Between a machine's base and its robot arm stands an upright that also holds some of the equipment around it. Datum: the centre of its lower end, x right, y rearward, z up.

- It joins a 420 × 330 mm plate at z 0 to a 324 mm square plate at z 948, both for good. The lower plate is screwed down at x ±175 and bends a little between its screws.
- Moment: 4,000 N m at worst. In work about 2,800 N m, its direction swinging by 90°, 7.2 million times.
- A cable harness enters from the front at x −40, z 830, through a grommet for a 25 mm hole, and leaves by a 60 mm hole in the upper plate.
- An electrics plate meets the flat front at y −125, with M6 screws at x 78, z 180 and 660.
- An air regulator sits on the rear, with M5 screws at x ±38, z 600.
- Room: 300 × 300 mm.
- Yearly need: 150.

A flat front, a flat rear and a cable space inside point to square tube. I take 250 × 250 × 12.5 mm in S235, sawn to 948 mm, then drilled and tapped in a jig. It is powder-coated after welding.

Plain bending asks little: 4,000 N m on a section modulus of about 847 cm³ is under 5 MPa. The lower weld decides the wall. Because the plate below bends between its screws, the moment gathers at the tube's four corners. The 12.5 mm wall gives those corners metal and carries a heavy fillet. I estimate a stress range of 56 MPa there, against 59 allowed for 7.2 million cycles, so this weld must be inspected.

The thick wall also takes the M5 and M6 threads directly, without nuts inside a closed tube.

The part in OpenSCAD (millimetres):

```openscad
// Column.

$fn = 96;

BASE_H = 150;
THICK_T = 20;
CAB_H = 970;
SHEET = 2;
// EN 10210 square hollow section, whose corners carry the arm's moment into the foot
COLUMN = 250;
COLUMN_T = 12.5;
COLUMN_R = 25;
REGULATOR_Z = 620;
REGULATOR_SCREW = 38;
HEAD_TOP = BASE_H + CAB_H - SHEET;
COLUMN_H = HEAD_TOP - BASE_H - THICK_T;
COLUMN_PORT = [-40, 830];
COLUMN_PORT_D = 25;
BACK_X = 50;
BACK_TIE_Z = [200, 680];
BACK_SCREW_X = BACK_X + 28;
REGULATOR_SCREWS = [[-REGULATOR_SCREW, 0], [REGULATOR_SCREW, 0]];
eps = 0.01;

module rounded_square(size, r) {
    offset(r = r) square(size - 2 * r, center = true);
}

// Like holes, drilled down from the XY plane
module drill(spots, d, depth) {
    for (spot = spots)
        translate([spot[0], spot[1], -depth - eps])
            cylinder(d = d, h = depth + 2 * eps);
}

module column_holes() {
    // front
    translate([0, -COLUMN / 2, 0]) rotate([90, 0, 0]) {
        // harness hole
        drill([COLUMN_PORT], COLUMN_PORT_D, COLUMN_T);
        // backplate threads
        drill([for (z = BACK_TIE_Z) [BACK_SCREW_X, z - THICK_T]], 6, COLUMN_T);
    }
    // rear: regulator threads
    translate([0, COLUMN / 2, REGULATOR_Z - THICK_T]) rotate([90, 0, 180])
        drill(REGULATOR_SCREWS, 5, COLUMN_T);
}

module column() {
    difference() {
        linear_extrude(height = COLUMN_H)
            difference() {
                rounded_square(COLUMN, COLUMN_R);
                rounded_square(COLUMN - 2 * COLUMN_T, COLUMN_R - COLUMN_T);
            }
        column_holes();
    }
}

column();
```
